After each squeeze this spring opens the handles of a crimping tool again. It should push them apart with a few newtons over the whole stroke, for at least 30,000 strokes.

It hooks on a 3 mm rivet in each handle. The rivets are 51.7 mm apart with the tool open and 30.2 mm shut. From the tool's pivot, with x towards the dies, the open positions are (−108.4, 26.0) and (−99.9, −25.1). Each handle is a channel 8 mm wide inside, covered by a soft grip with a 7 mm slot along its inner side. The grips face each other 16 mm apart when shut, and end 161 mm from the pivot. The spring must leave the channels through those slots. Yearly quantity 50,000; damp sites, light oil.

The rivets close by 21.5 mm in a narrow space, which suits an open torsion coil behind them with a leg to each handle. It is bent from 1.2 mm spring wire, every bend the same way, then stress relieved and shut once to preset it.

The coil has a mean radius of 7.3 mm and about 1¼ turns, centred 132 mm behind the pivot. The legs leave it through the slots, turn towards the pivot at a knee of 3 mm radius, and end in 270° loops that fit the rivets with 0.1 mm to spare. The whole spring is little over 3 mm wide, so it clears the 7 mm slots.

Wound 12° tighter than free, it pushes with roughly 2 N at the rivets when open and 7 N when shut. Shutting adds about 40°. With 82 mm of effective wire the stress is 206,000 × 1.2 × 0.91 / (2 × 82) ≈ 1,370 MPa. That is high, so its life is finite and must be tested.

CAD program (CadQuery, mm):

```python
"""Return spring."""

from math import acos, atan2, cos, degrees, hypot, radians, sin
import cadquery as cq

SWING = 12  # of the lever, from open to shut


def polar(radius, angle, centre=(0, 0)):
    return centre[0] + radius * cos(radians(angle)), centre[1] + radius * sin(radians(angle))


def turned(point, angle):
    return polar(hypot(*point), degrees(atan2(point[1], point[0])) + angle)


FRAME_ANCHOR, LEVER_ANCHOR = (-110.5, 14.5), (-102, -14.5)  # rivets for the springs
WIRE, COIL_R, COIL_PITCH, COIL_AT = 1.2, 7.3, 1.6, (-132.3, 2.6)  # the return spring is drawn in the open tool
LOOP_R = 2.2
LOOP_ANGLE = 270
FRAME_KNEE, LEVER_KNEE, KNEE_R = (-124.6, 6.5), (-116.3, -6.5), 3  # in the grips the legs turn toward the pivot


def leg(bend, following):
    """The straight between two bends: the direction in which its ends lie from their centres."""
    x, y = following[0][0] - bend[0][0], following[0][1] - bend[0][1]
    side = degrees(acos((bend[1] - following[1]) / hypot(x, y)))
    return degrees(atan2(y, x)) - side


BENDS = [(turned(centre, side * SWING / 2), radius) for centre, side, radius in
         ((FRAME_ANCHOR, -1, LOOP_R), (FRAME_KNEE, -1, KNEE_R), (COIL_AT, 0, COIL_R), (LEVER_KNEE, 1, KNEE_R), (LEVER_ANCHOR, 1, LOOP_R))]
LEG_ANGLES = list(map(leg, BENDS, BENDS[1:]))
STARTS = [LEG_ANGLES[0] - LOOP_ANGLE, *LEG_ANGLES]
SWEEPS = [*[(b - a) % 360 for a, b in zip(STARTS, STARTS[1:])], LOOP_ANGLE]
COIL_ANGLE = 360 + SWEEPS[2]
COIL_RISE = COIL_PITCH * COIL_ANGLE / 360


def on_bend(b, share):
    """The point a share of the way round a bend."""
    centre, radius = BENDS[b]
    return polar(radius, STARTS[b] + share * SWEEPS[b], centre)


def wire_along(path, start, z, angle):
    """Round wire along a path that sets out from start in the direction of angle."""
    plane = cq.Plane(origin=(*start, z), xDir=(0, 0, 1), normal=(*polar(1, angle), 0))
    return cq.Workplane(plane).circle(WIRE / 2).sweep(path)


frame_path = (
    cq.Workplane("XY")
    .moveTo(*on_bend(0, 0))
    .threePointArc(on_bend(0, 0.5), on_bend(0, 1))
    .lineTo(*on_bend(1, 0))
    .threePointArc(on_bend(1, 0.5), on_bend(1, 1))
    .lineTo(*on_bend(2, 0))
    .wire()
)
frame_end = wire_along(frame_path, on_bend(0, 0), 0, STARTS[0] + 90)

lever_path = (
    cq.Workplane("XY", origin=(0, 0, COIL_RISE))
    .moveTo(*on_bend(2, 1))
    .lineTo(*on_bend(3, 0))
    .threePointArc(on_bend(3, 0.5), on_bend(3, 1))
    .lineTo(*on_bend(4, 0))
    .threePointArc(on_bend(4, 0.5), on_bend(4, 1))
    .wire()
)
lever_end = wire_along(lever_path, on_bend(2, 1), COIL_RISE, STARTS[3] + 90)

helix = cq.Workplane(obj=cq.Wire.makeHelix(COIL_PITCH, COIL_RISE, COIL_R))
coil = (
    cq.Workplane("XZ", origin=(COIL_R, 0, 0))
    .circle(WIRE / 2)
    .sweep(helix, isFrenet=True)
    .rotate((0, 0, 0), (0, 0, 1), STARTS[2])
    .translate((*COIL_AT, 0))
)

result = frame_end.union(coil).union(lever_end)
```
